- Job: carries the left drive wheel's swing arm in a robot vacuum cleaner, and goes into the chassis from below as one module.
- Datum: x outward from the robot's middle, y forward from the wheel's axle, z from the floor.
- Chassis pocket: x 104.8 to 149.6, y -41 to 73.4, its outer front corner cut off by 6.5 mm, roof z 67.8. Over the wheel, x 108.6 to 126.6 and y -24 to 24, the roof rises to z 73.6. A motor bay reaches in to x 73.2 ahead of y 39.8, roof z 57.7.
- Screws, 2.9 mm, up to z 22.3 at (82, 78), (133, 78), (138, -45.6). Guide pegs, 3 mm, at (95, 47), (144.5, -22).
- Arm: 3 mm pivot pins at y 55.2, z 36. Its motor barrel, 29 mm across, lies on the pivot and ends at x 77. Its case, x 127 to 144.8, reaches z 52.4; a horn 12 mm wide stands above the pivot. It must stop level and 28 degrees down.
- Wheel: 72 mm, x 110 to 125.
- Spring: 19 N, along y at x 137, z 63.5, hooked at y -34.
- Drop switch at (129.2, 32.6), on two 1.6 mm posts 3.8 mm apart along y; 12 x 5 mm connector at (80, 61.5), its long side along y.
- Set down hard on one wheel: 100 N.
- 500,000 a year.

One shelf can do most of this, so I design the housing as a box that is open below, with a 2 mm roof at z 52.4 to 54.4. The motor bay has no rear wall either, as the barrel comes within 1 mm of the pocket there. The arm's case comes up against the shelf's underside, which is the upper stop. A slot lets the horn through, and the slot's rear edge, at y 38.6, meets the horn after 28 degrees, which is the lower one. The wheel's opening ends at y 34, which leaves 4.6 mm of shelf between it and this slot, right beside the edge that the horn strikes. If it ran to y 38, only 0.6 mm would be left, and the shelf could crack there. The tyre still clears the opening by nearly 2 mm.

The 100 N knock would bend a flat shelf that is cut open for the wheel. A rib on top reaches to 0.1 mm under the pocket's roof and passes the load to the chassis.

The spring hooks round a 4 mm post. It pulls 9 mm above the shelf, so ribs stand before and behind the post. A block hanging from the shelf backs the outer pivot pin.

ABS is stiff enough and moulds in one piece, with two slides for the pivot holes. Three ears take the screws, and chamfered holes take the guide pegs, which line the connector up as the module goes home.

The part in CadQuery (millimetres):

```python
"""Left wheel housing. It is drawn with x outward and mirrored at the end, so that the finished part lies at negative x."""

import math
from math import cos, radians, tan
import cadquery as cq

SIDES = (1, -1)
FAR = 200  # beyond every piece
draft = 0.6
wall = 2
thin_wall = 1.8
gap = 0.3  # between mouldings that pass each other
slip = 0.1  # round a part that is clipped or glued into its seat
tight = 0.04  # on diameter, where a piece is pressed in
lead_in = 0.3  # chamfer at the mouth of a bore and on the end of a peg
big_hole = 3.2
floor_z = 22.3
well_y = (39.8, 91.8)
pocket_x, pocket_y, pocket_z = (104.8, 149.6), (-41, 73.4), 67.8
pocket_motor_x, pocket_chamfer = 73.2, 6.5
rib = 1.8
wheel_screws = [(82, 78), (133, 78), (138, -45.6)]
module_pegs = [(95, 47), (144.5, -22)]
peg_d = 3
wheel_r = 36
case_x = 127
case_depth = 16
case_r = 16.4
pinion_teeth = 12
wheel_teeth = 34
stage_modules = (0.5, 0.5, 0.6, 0.8)
arm_length, arm_swing = sum(stage_modules) * (pinion_teeth + wheel_teeth) / 2, 28
pivot_d = 3
horn_v, horn_half, horn_post_d = 27.5, 6, 4
wheel_spring_x, spring_anchor_y = 137, -34
shelf_z = wheel_r + case_r
shelf_top = shelf_z + wall
shelf_edge_y = arm_length - horn_half / cos(radians(arm_swing)) - (shelf_top - wheel_r) * tan(radians(arm_swing))
drop_switch = (129.2, 32.6)
connector_at, connector_angle = (80, 61.5), 90
connector_size = (12, 5)


def prism(x0, x1, y0, y1, z0, z1, taper=draft):
    """A rectangle extruded from z0 to z1. It narrows on its way by taper, the draft."""
    return (
        cq.Workplane(origin=((x0 + x1) / 2, (y0 + y1) / 2, z0))
        .rect(x1 - x0, y1 - y0)
        .extrude(z1 - z0, taper=taper)
    )


def plate(x0, x1, y0, y1, z0, z1):
    """A rectangle extruded without draft: an opening through a floor."""
    return prism(x0, x1, y0, y1, z0, z1, 0)


def wheel_pocket(more, z0, z1):
    (x0, x1), (y0, y1), cut = pocket_x, pocket_y, pocket_chamfer - more * tan(radians(22.5))
    return (
        cq.Workplane(origin=(0, 0, z0))
        .polyline([
            (x0 - more, y0 - more),
            (x1 + more, y0 - more),
            (x1 + more, y1 - cut),
            (x1 - cut, y1 + more),
            (x0 - more, y1 + more),
        ])
        .close()
        .extrude(z1 - z0, taper=draft)
    )


def housing_block(z0, z1, inset=0):
    motor = prism(
        pocket_motor_x + 0.45 + 1.5 * inset, pocket_x[0] + 5,
        well_y[0] + 0.6 - 2 * inset, pocket_y[1] - 0.45 - inset,
        z0, z1,
    )
    return wheel_pocket(-0.45 - inset, z0, z1).union(motor)


def drop_switch_pegs():
    return [(drop_switch[0], drop_switch[1] + end * 1.9) for end in SIDES]


inner_x, ear_z = pocket_x[0] + 0.45 + wall + 0.4, floor_z - wall

housing = housing_block(ear_z, shelf_top).cut(housing_block(ear_z, shelf_z, wall))
housing = housing.union(
    prism(case_x + case_depth + thin_wall + gap, pocket_x[1] - 1.5, arm_length - 4.5, arm_length + 4.5, shelf_z, floor_z + 7)
)

# over the wheel; it stops short of the edge that the horn strikes
housing = housing.cut(plate(inner_x, case_x - 0.6, -34, 34, shelf_z, shelf_top))
# for the horn
housing = housing.cut(plate(case_x - 1, case_x + case_depth + 1.5, shelf_edge_y, 66, shelf_z, shelf_top))
housing = housing.cut(
    cq.Workplane(origin=(*connector_at, shelf_z))
    .transformed(rotate=(0, 0, connector_angle))
    .rect(connector_size[0] + 2 * slip, connector_size[1] + 2 * slip)
    .extrude(wall)
)

# passes a knock on the wheel to the chassis
housing = housing.union(prism(case_x + 0.3, case_x + 0.3 + rib, -12, 24, shelf_top, pocket_z - 0.1))

shelf_plane = cq.Workplane(origin=(0, 0, shelf_top))
housing = housing.copyWorkplane(shelf_plane).pushPoints(drop_switch_pegs()).hole(1.6 - tight)

# spring anchor
post_length = wheel_r + horn_v + 3.5 - shelf_top
post = cq.Solid.makeCone(
    horn_post_d / 2,
    horn_post_d / 2 - post_length * tan(radians(draft)),
    post_length,
    cq.Vector(wheel_spring_x, spring_anchor_y, shelf_top),
    cq.Vector(0, 0, 1),
)
housing = (
    housing.union(cq.Workplane(obj=post))
    .union(prism(wheel_spring_x - 0.9, wheel_spring_x + 0.9, spring_anchor_y, spring_anchor_y + 8, shelf_top, shelf_top + 4))
    .union(prism(wheel_spring_x - 1.2, wheel_spring_x + 1.2, spring_anchor_y - 5.5, spring_anchor_y, shelf_top, wheel_r + horn_v - 1))
)

# screw ears
for x, y in wheel_screws:
    edge = pocket_y[y > 0] - math.copysign(wall, y)
    ear = (
        cq.Workplane(origin=(0, 0, ear_z))
        .moveTo(x - 3.8, edge)
        .lineTo(x - 3.8, y)
        .threePointArc((x, y + math.copysign(3.8, y)), (x + 3.8, y))
        .lineTo(x + 3.8, edge)
        .close()
        .extrude(floor_z - ear_z)
    )
    housing = housing.union(ear)
housing = housing.copyWorkplane(cq.Workplane(origin=(0, 0, floor_z))).pushPoints(wheel_screws).hole(big_hole)

housing = (
    housing.copyWorkplane(shelf_plane)
    .pushPoints(module_pegs)
    .cskHole(peg_d + 0.25, peg_d + 0.25 + 2 * lead_in, 90)
)

# pivot
housing = housing.cut(cq.Workplane("YZ").center(arm_length, wheel_r).circle(pivot_d / 2).extrude(FAR))

result = housing.mirror("YZ")
```
